Blanks up to 65 kg seat against this plate at the front of a rotary table. A drawbar pulls them on with up to 4.7 kN.

Measured forward from the plate's back:
- It lies on a steel ring 160 mm across. A 49.97 mm spigot on that ring reaches 25 mm forward, and its last 10 mm must stay free to centre the blank.
- Four M10 × 40 screws on a 116 mm circle reach back to nuts whose threads begin 26 mm behind the plate. They need 10 mm of thread.
- A pressed-in pin, 10 mm in diameter and 24 mm long, drives the blank. It stands 40 mm from the centre, in line with one screw, and takes 150 N m.
- Eight M3 screws serve as work stops. They point inward, in pairs 46 mm apart, centred midway between the M10 screws.
- The axis is 135 mm above the machine's table, which the plate must clear.

Chips and coolant reach it. 400 a year.

The plate's thickness follows from the spigot: 25 − 10 = 15 mm. I mill it from C45 plate, 158 mm square, with a 50 mm bore.

The corners are cut to 162 mm across. This brings the swing radius down from 112 to 87 mm, well clear of the table, and gives four flats 61 mm wide. Each flat takes two M3 threads, 9 mm deep, for the stop screws.

The blank needs a flat face, so the M10 heads are sunk 11 mm. That leaves 4 mm of plate under each head, which is enough because the ring backs it there. The screws then reach 36 mm behind the plate and get their 10 mm of thread.

The drive pin takes 150 / 0.04 = 3,750 N. Over 10 × 15 mm of hole this is 25 MPa on average. As the pin stands 9 mm out, it is about 145 MPa at the hole's mouth, which C45 still carries.

The part in CadQuery (millimetres):

```python
"""Fixture plate."""

from math import cos, radians, sin
import cadquery as cq

G18, G14, G38 = 9.728, 13.157, 16.662  # ISO 228 pipe threads
PITCH = {3: 0.5, 4: 0.7, 5: 0.8, 6: 1, 8: 1.25, 10: 1.5, 20: 1.5, 25: 1.5, 35: 1.5, 42: 1.5, G18: 0.907, G14: 1.337, G38: 1.337}
CLEAR = {4: 4.5, 5: 5.5, 6: 6.6, 8: 9, 10: 11}  # ISO 273 clearance holes
COUNTERBORE = {5: 9.5, 8: 14, 10: 17.5}


def circle(d, count, start=0):
    """Evenly spaced places on a bolt circle."""
    return [polar(d / 2, start + 360 * k / count) for k in range(count)]


def polar(r, angle):
    return r * cos(radians(angle)), r * sin(radians(angle))


FACE_BORE = 50
SLOTS = 4
PLATE_SQ, PLATE_ACROSS_CORNERS, PLATE_T = 158, 162, 15
FIXTURE_SCREW, FIXTURE_SPOTS, FIXTURE_SINK = 10, circle(116, SLOTS), 11
PIN_D = 10
PIN_AT = (40, 0)
STOP_SCREW, STOP_SPOTS = 3, [(-23, 10), (23, 10)]
STOP_TAP = 9


def core(size):
    """Tap drill."""
    return round(size - PITCH[size], 1)


def tapped(size, spots, depth):
    """Tapped holes to cut, going in from the YZ plane."""
    places = cq.Workplane("YZ").pushPoints(spots)
    thread = places.circle(size / 2).extrude(-depth)
    drill = (
        cq.Workplane("YZ")
        .pushPoints(spots)
        .circle(core(size) / 2)
        .extrude(-(depth + 3 * PITCH[size]))
    )
    return thread.union(drill)


corners = (
    cq.Workplane("XY")
    .rect(PLATE_ACROSS_CORNERS, PLATE_ACROSS_CORNERS)
    .extrude(PLATE_T)
    .rotate((0, 0, 0), (0, 0, 1), 45)
)
plate = (
    cq.Workplane("XY")
    .rect(PLATE_SQ, PLATE_SQ)
    .extrude(PLATE_T)
    .intersect(corners)
    .faces(">Z")
    .workplane(origin=(0, 0, 0))
    .hole(FACE_BORE)
    .pushPoints(FIXTURE_SPOTS)
    .cboreHole(CLEAR[FIXTURE_SCREW], COUNTERBORE[FIXTURE_SCREW], FIXTURE_SINK)
    .pushPoints([PIN_AT])
    .hole(PIN_D)
)

stop_holes = tapped(STOP_SCREW, STOP_SPOTS, STOP_TAP).translate((PLATE_ACROSS_CORNERS / 2, 0, 0))
for k in range(4):
    plate = plate.cut(stop_holes.rotate((0, 0, 0), (0, 0, 1), 45 + 90 * k))

result = plate
```
